- Keeps a push-in beater in the hollow spindle of a hand mixer, and lets it go at a pull of 10 to 25 N.
- Datum: the spindle's axis, at the middle of a slot cut across it.
- Spindle: Ø11.8 mm here. The slot is 1.4 mm high, open to one side, with its floor 2.0 mm from the axis. It breaks into the bore.
- Beater shaft: Ø5.5 mm, with a Ø3.7 mm point and a groove of Ø4.5 mm at this height; the groove's flanks stand at 33° to the axis.
- It turns with the spindle at about 760 rpm. Fixed ribs stand 13.5 mm from the axis, and a fixed cup 1.5 mm above the datum.
- Moist air, washing-up water on the shafts, some grease.
- Two per mixer: 300,000 a year.

A straight length of wire in the slot is enough to catch the groove; the rest of the part only has to press it there. So it is an open hairpin, bent from 1.1 mm stainless 301 spring wire, which stands the wet shafts.

The straight arm lies 2.25 mm from the axis when it sits in the groove. Without a beater the slot's floor stops it at 2.0 mm, still outside the shaft's 1.85 mm point, so the point slides under and lifts it. The full shaft lifts it to 2.75 mm, 0.75 mm in all.

To spread that bending, the arm runs 10.4 mm past the axis to a 155.7° bend of 2 mm radius. A leg 9.4 mm long comes back and hooks 58° round the far side of the spindle, which holds the part on. The bend's outside sweeps a radius of 13.0 mm, inside the ribs. The pull comes to about 0.98 times the arm's press when greasy (friction 0.1), and 1.46–2.29 times otherwise (0.2–0.3).

The model shows the ring free. Bent to the shape in which it sits in the groove, it would fail: the flank lifts the arm only 0.41 mm, and play takes 0.15 mm of that: 0.1 mm between shaft and bore, 0.05 mm between hook and spindle. The 0.26 mm left, at 8.2 N/mm, is a press of 2.1 N. The beater would come out at 3–5 N, or 2 N when greasy, short of the 10 N asked. So the free ring is bent tighter, with its arm 1.2 mm from the axis, 1.05 mm nearer than in the groove. The flank then lifts it 1.31 mm, play taken off, for a press of 10.7 N and a pull of 16–24.5 N, or 10.5 N when greasy: inside the 10 to 25 N, with little to spare at either end. One degree in the bend moves the arm 0.2 mm, and the pull to as little as 9 N or as much as 28 N. So the rings must be sorted by their press: 10.2–10.9 N, with the hook on an Ø11.8 mm pin and the arm held 2.56 mm from its axis. The bend peaks at about 1,400 MPa, under the wire's strength of some 1,800 MPa.

The model, in FreeCAD:

```python
"""Retaining ring. An open hairpin of wire: its arm lies in the beater's groove, its leg hooks round the spindle. Drawn free; in the groove its arm lies 1.05 mm further from the axis."""

import math
import FreeCAD as App
import Part
from FreeCAD import Vector

RING_WIRE = 1.1
RING_R = 6.5
RING_BEND = 2
RING_CORNER = 155.7
RING_WRAP = 58
RING_TAIL = 4.5
RING_FREE = 1.2  # from the axis to the free arm's near side; sets the press
RING_FLAT, RING_TURN = RING_FREE + RING_WIRE / 2, math.radians(RING_CORNER)
RING_ARM = (RING_R - RING_BEND - (RING_FLAT - RING_BEND) * math.cos(RING_TURN)) / math.sin(RING_TURN)


def arc_point(centre, radius, turn):
    return centre + Vector(-radius * math.sin(turn), radius * math.cos(turn), 0)


tail_end = Vector(RING_TAIL, RING_FLAT, 0)
arm_end = Vector(-RING_ARM, RING_FLAT, 0)
corner_centre = Vector(-RING_ARM, RING_FLAT - RING_BEND, 0)
corner_mid = arc_point(corner_centre, RING_BEND, RING_TURN / 2)
corner_end = arc_point(corner_centre, RING_BEND, RING_TURN)
leg_end = arc_point(Vector(0, 0, 0), RING_R, RING_TURN)
hook_turn = RING_TURN + math.radians(RING_WRAP)
hook_mid = arc_point(Vector(0, 0, 0), RING_R, (RING_TURN + hook_turn) / 2)
hook_end = arc_point(Vector(0, 0, 0), RING_R, hook_turn)

path = Part.Wire([
    Part.LineSegment(tail_end, arm_end).toShape(),
    Part.Arc(arm_end, corner_mid, corner_end).toShape(),
    Part.LineSegment(corner_end, leg_end).toShape(),
    Part.Arc(leg_end, hook_mid, hook_end).toShape(),
])

profile = Part.Wire([Part.Circle(tail_end, Vector(-1, 0, 0), RING_WIRE / 2).toShape()])
ring = path.makePipeShell([profile], True, False)

result = ring
Part.show(result)
```
